Job: the rod that presses oil out of a lubrication pump, at up to 72 bar, over a 35 mm stroke.

Datum is its upper end at rest, measuring downward. That end stands against the floor of a pocket in an acetal piston, 10.3 mm wide and 7.5 mm deep. A 3 mm pin crosses the pocket 4 mm below the floor and must pull the rod back up, while leaving it free to align itself.

The rod runs in a honed 10 mm bore in soft steel that starts at 42.5 mm. An O-ring, 9.5 × 2 mm, sits in that bore between 45 and 47.6 mm and must never lose the rod. The floor of the oil chamber lies at 86.5 mm. Everything runs in mineral oil. 1,500 a year.

The rod rubs on an O-ring and a soft steel bore, so it has to be hard and smooth. It is turned from 16MnCr5, cross-drilled, case-hardened and ground to 9.97 mm, which leaves 0.03 mm of play in the bore.

Its length lies between two limits. At rest it must reach past the O-ring's groove at 47.6 mm; after 35 mm of stroke it must stop short of the floor, so it may be no longer than 51.5 mm. At 51 mm it clears the floor by 0.5 mm. The tip tapers by 1 mm in diameter over its last 1.5 mm, to enter the O-ring, and the full diameter still ends 1.9 mm below the groove.

The cross hole is 3.4 mm for a 3 mm pin. With the loose pocket, that lets the rod align itself. Even at this hole the pressing load of 562 N (7.2 N/mm² × 78 mm²) on about 45 mm² is only 13 MPa.

CAD program (CadQuery, mm):

```python
"""Plunger."""

import cadquery as cq

EDGE = 0.5
RELIEF = 1.5
PLUNGER_D = 10
PLUNGER_L = 51
PLUNGER_PLAY = 0.03
PIN_HOLE = 3.4
PIN_Z = -4


def turned(*corners):
    """Half section about Z from (diameter, z) corners."""
    return cq.Workplane("XZ").polyline([(d / 2, z) for d, z in corners]).close()


d = PLUNGER_D - PLUNGER_PLAY
pin_hole = (
    cq.Workplane("YZ", origin=(0, 0, PIN_Z))
    .circle(PIN_HOLE / 2)
    .extrude(d, both=True)
)
plunger = (
    turned((0, -PLUNGER_L), (d - 1, -PLUNGER_L), (d, RELIEF - PLUNGER_L), (d, -EDGE), (d - 2 * EDGE, 0), (0, 0))
    .revolve(360, (0, 0, 0), (0, 1, 0))
    .cut(pin_hole)
)

result = plunger
```
